Each of a drone's two legs is an 18 mm tube that must be held under the centre frame and be replaceable after a bad landing. From the frame's centre and underside, the leg's axis starts 75 mm out and runs down and outward at 14° to the vertical, with the tube's top 20 mm along it; the frame is 6 mm thick there, with M4 screws coming down through it at 69 and 97 mm out, 17 mm to each side. A battery tray's wall stands 60 mm out, and its tabs begin 26 mm to each side. A hard landing pushes up with 185 N at the skid, 360 mm down the axis; 100 sockets are needed a year.

A slanted bore under a flat flange is awkward to mill but free to print, so this is PA12. The flange is 9 mm thick and 46 mm wide, which fits between the tray's tabs, and takes heat-set inserts for the four screws. Prying about its outer edge, the landing load pulls each inner screw with about 155 N.

The tube goes 54 mm into the bore. At the bore's top the load makes 185 N × 82 mm = 15 N m, about 10 MPa in a ring of 27 mm outside and 18.2 mm inside. Ribs on three sides lead that into the flange.

For replacement, one M4 bolt pinches a 1.6 mm slit near the lower end. The slit lies to the side, on the neutral axis of the landing load, where it costs the least strength.

The model, in CadQuery:

```python
"""Leg socket."""

import cadquery as cq

SIDES = (1, -1)
LEG_BOLTS = [(x, 17 * s) for x in (69, 97) for s in SIDES]
LEG_D = 18
LEG_X = 75
LEG_LEAN = 14
LEG_TOP = 20
LEG_SOCKET_L = 74
LEG_PINCH = (-19, -66)


def leaned(part):
    """Places a part drawn along z onto the leg's axis."""
    return part.rotate((0, 0, 0), (0, 1, 0), -LEG_LEAN).translate((LEG_X, 0, 0))


def turned(profile):
    """Revolves (radius, height) points about z."""
    return cq.Workplane("XZ").polyline(profile).close().revolve(360, (0, 0), (0, 1))


r = LEG_D / 2 + 0.1

# Sleeve with its side ribs and pinch lug
sleeve = turned([
    (0, 5),
    (13.5, 5),
    (13.5, 17 - LEG_SOCKET_L),
    (14.7, 16 - LEG_SOCKET_L),
    (14.7, 3 - LEG_SOCKET_L),
    (12, -LEG_SOCKET_L),
    (0, -LEG_SOCKET_L),
])
ribs = (
    cq.Workplane("YZ")
    .polyline([(-22, 0), (-12, -52), (12, -52), (22, 0)])
    .close()
    .extrude(3, both=True)
)
lug = (
    cq.Workplane("YZ")
    .center(-16, 8 - LEG_SOCKET_L)
    .rect(32, 14)
    .extrude(7, both=True)
    .edges("|X")
    .fillet(4)
)

# Mounting plate and the web beneath it
web = (
    cq.Workplane("XZ")
    .polyline([(LEG_X, 0), (103, 0), (103, -8), (100, -50), (LEG_X + 12, -50)])
    .close()
    .extrude(3, both=True)
)
plate = (
    cq.Workplane("XY")
    .center(83, 0)
    .rect(42, 46)
    .extrude(-9)
    .edges("|Z")
    .fillet(5)
)
above = cq.Workplane("XY").center(80, 0).rect(80, 60).extrude(20)

# Leg bore, pinch slot and pinch bolt
bore = turned([
    (0, -LEG_TOP),
    (r, -LEG_TOP),
    (r, 1 - LEG_SOCKET_L),
    (r + 0.7, -LEG_SOCKET_L),
    (0, -LEG_SOCKET_L),
])
slot = (
    cq.Workplane("YZ")
    .center(-16.5, -(LEG_SOCKET_L + 28) / 2)
    .rect(33, LEG_SOCKET_L - 28)
    .extrude(0.8, both=True)
)
pinch = cq.Workplane("YZ").center(*LEG_PINCH).circle(4.5 / 2).extrude(8, both=True)

bolts = cq.Workplane("XY").pushPoints(LEG_BOLTS).circle(5 / 2).extrude(-9)

result = (
    leaned(sleeve)
    .union(leaned(ribs))
    .union(web)
    .union(plate)
    .union(leaned(lug))
    .cut(above)
    .cut(leaned(bore))
    .cut(leaned(slot))
    .cut(leaned(pinch))
    .cut(bolts)
)
```
